A robot pet wears a small outfit, and this is the skirt over its rump. Positions are x in mm, rearward along the body's axis, and degrees round it from the spine.

- The skirt is sewn under the shirt's rear edge, which runs at x = 93 from the spine to 38° and then slants to x = 101 at 76°, alike on both sides.
- Under the outfit the fur is pressed to a radius of 40.5 mm. From x = 107 the rump rounds off as a dome.
- A belly band, x = 88 to 96, starts at 70° on each flank at the same level as the skirt.
- The fur's zip ends on the rump at about x = 142, 20 mm above the body's axis. The charging socket lies on that axis and faces the rear. Both must stay reachable.
- It should stand out a little, as a skirt does, and bear tugging and washing.
- 10,000 a year.

It is one piece of 1 mm denim fabric, cut flat on a steel-rule die and pressed to the body's curve. One piece needs no seam down the back, and the die gives every skirt the same hem.

The waist starts at x = 86, which puts 7 mm under the shirt's edge for the stitching. A seam down the middle leaves 3.5 mm of raw denim beyond the stitches. A 3 mm lap would leave only 1.5 mm, which frays and pulls out under tugging and washing. Past 38° the waist slants back with the shirt to x = 92 at 69°, and keeps at least 7 mm under it.

At 69° it steps back to x = 96.5, and it ends at x = 97 at 76°. This brings the corners up to the belly band without a double layer, but leaves a lap of only 3 to 4 mm on the last 5 mm of each side. So a 7 mm bar tack at each corner, running lengthwise from the skirt on to the band, sews both to the shirt and takes the pull.

The sides stop at 76°, about 10 mm above the body's axis, so the way to the socket stays open. The hem is a smooth curve: x = 131 at the spine, with a fuller lobe out to x = 135 on each side. That ends short of the zip. A row of topstitching about 3 mm inside the hem keeps the raw edge from fraying any further in the wash. The cloth keeps its 40.5 mm radius while the rump falls away beneath it, so at x = 135 the hem stands about 11 mm clear and looks flared.

The model, in CadQuery, which lacks the hem's topstitching:

```python
"""Denim skirt."""

import math
import cadquery as cq


def sin(angle): return math.sin(math.radians(angle))


def cos(angle): return math.cos(math.radians(angle))


BODY_R = 35
FOAM_T = 5
FUR_R = BODY_R + FOAM_T + 0.5  # where the outfit presses the pile flat
CLOTH_T = 1
BAND_R = FUR_R
SKIRT_WAIST = [(86, 0), (86, 38), (92, 69), (96.5, 69), (97, 76)]  # 7 under the shirt's edge; the corners step back behind the belly band
SKIRT_HEM = [(97, 76), (112, 73), (125, 63), (135, 48), (133, 36), (133, 22), (131, 0)]


def pattern(waist, hem):
    """A cloth's outline in x and angle, with its other side."""
    corners = [cq.Vector(x, -angle) for x, angle in waist[:0:-1]] + [cq.Vector(*point) for point in waist[1:]]
    curve = [cq.Vector(*point) for point in hem] + [cq.Vector(x, -angle) for x, angle in hem[-2::-1]]
    return [cq.Edge.makeLine(a, b) for a, b in zip(corners, corners[1:])] + [cq.Edge.makeSpline(curve)]


def laid(x, angle, radius): return cq.Vector(x, -radius * sin(angle), radius * cos(angle))


def wall(edge):
    """The radial cut through the cloth along one edge of its outline."""
    steps = [k / 60 for k in range(61)]
    points = edge.positions(steps)
    inner, outer = (
        cq.Edge.makeSpline([laid(p.x, p.y, radius) for p in points], parameters=steps)
        for radius in (BAND_R - 2, BAND_R + CLOTH_T + 2)
    )
    box = edge.BoundingBox()
    if min(box.xlen, box.ylen) < 0.01:  # along or square to the axis: a flat cut
        ends = [
            cq.Edge.makeLine(laid(p.x, p.y, BAND_R - 2), laid(p.x, p.y, BAND_R + CLOTH_T + 2))
            for p in (points[0], points[-1])
        ]
        return cq.Face.makeFromWires(cq.Wire.assembleEdges([inner, ends[1], outer, ends[0]]))
    return cq.Face.makeRuledSurface(inner, outer)


drum = cq.Workplane("YZ", origin=(80, 0, 0)).circle(BAND_R + CLOTH_T).circle(BAND_R).extrude(60)
pieces = drum.val().split(*[wall(edge) for edge in pattern(SKIRT_WAIST, SKIRT_HEM)]).Solids()

result = cq.Workplane(obj=min(pieces, key=lambda piece: piece.Volume()))
```
